Joins the lower end of a hot, upright resistor element to the sheet-metal support below it. The element's back face and the support's rear face lie in one plane. Heights are from the element's lower end, x from its centre line.

- Element: 30 deep, with its weight at mid-depth; two M3 threads at x = ±12, 5 up.
- An M4 earthing screw goes into the element at x = 0, 5 up, and clamps its toothed washer and cable lug on top of this part.
- Support: one M3 screw and nut at x = 0, 8.5 down. Its upper edge is 2 down.
- Load: the element's weight, about 5 N. The upper end is guided elsewhere, so it cannot swing.
- The element reaches 250 °C.
- A switch sits on the element's back from 34 up; stay below it.

Both faces lie in one plane, so no bend is needed: a flat plate behind them bridges the 2 mm gap. I cut it by laser from 1 mm stainless steel 1.4301, 38 wide and 26 high. It reaches 11 mm up the element and 13 mm down the support, which leaves metal round every hole and stays far below the switch.

Galvanised sheet would be wrong for this place: zinc lasts to about 200 °C in steady heat, 50 short of the element's 250 °C, and then flakes, also under the screws. Stainless steel has no coating to lose.

Three holes of 3.4 mm take the M3 screws. The middle one in the upper row is 4.5 mm for the earthing screw, which then acts as a third fixing to the element.

Strength is no issue. The 5 N acts at the element's mid-depth, 15.5 mm in front of the middle of the sheet, and bends it with 5 x 15.5 = 78 N mm at most, as the upper guide takes a share. Beside the two M3 holes and the M4 hole in the upper row, 38 - 2 x 3.4 - 4.5 = 26.7 mm of width remains. That gives 78 / (26.7 x 1² / 6) = 17 or 18 N/mm², where stainless steel at 250 °C still bears over 100.

The model, in CadQuery:

```python
"""Foot bracket. z = 0 is its lower edge, 15 below the element's lower end; y = 0 is its face against the element.

CASE_Z (the element's lower end), FOOT_Z and FOOT_BOLT_Z count from another zero, 120 below the element's lower end.
"""

import cadquery as cq

T = 1  # stainless steel 1.4301; zinc would flake at the element's 250 C
M3_HOLE = 3.4
M4_HOLE = 4.5
CASE_Z = 120
FIX_X = 12
FIX_IN = 5
FOOT_THREADS = [(s * FIX_X, FIX_IN) for s in (-1, 1)]
BRACKET_W = 38
FOOT_H = 26
FOOT_BOLT_Z = 111.5
FOOT_Z = 105
FOOT_HOLES = {M3_HOLE: [(0, FOOT_BOLT_Z - FOOT_Z)] + [(x, CASE_Z + z - FOOT_Z) for x, z in FOOT_THREADS], M4_HOLE: [(0, CASE_Z + FIX_IN - FOOT_Z)]}

foot = cq.Workplane("XZ").rect(BRACKET_W, FOOT_H, centered=(True, False)).extrude(-T)
for d, places in FOOT_HOLES.items():
    foot = foot.cut(cq.Workplane("XZ").pushPoints(places).circle(d / 2).extrude(-T))

result = foot
```
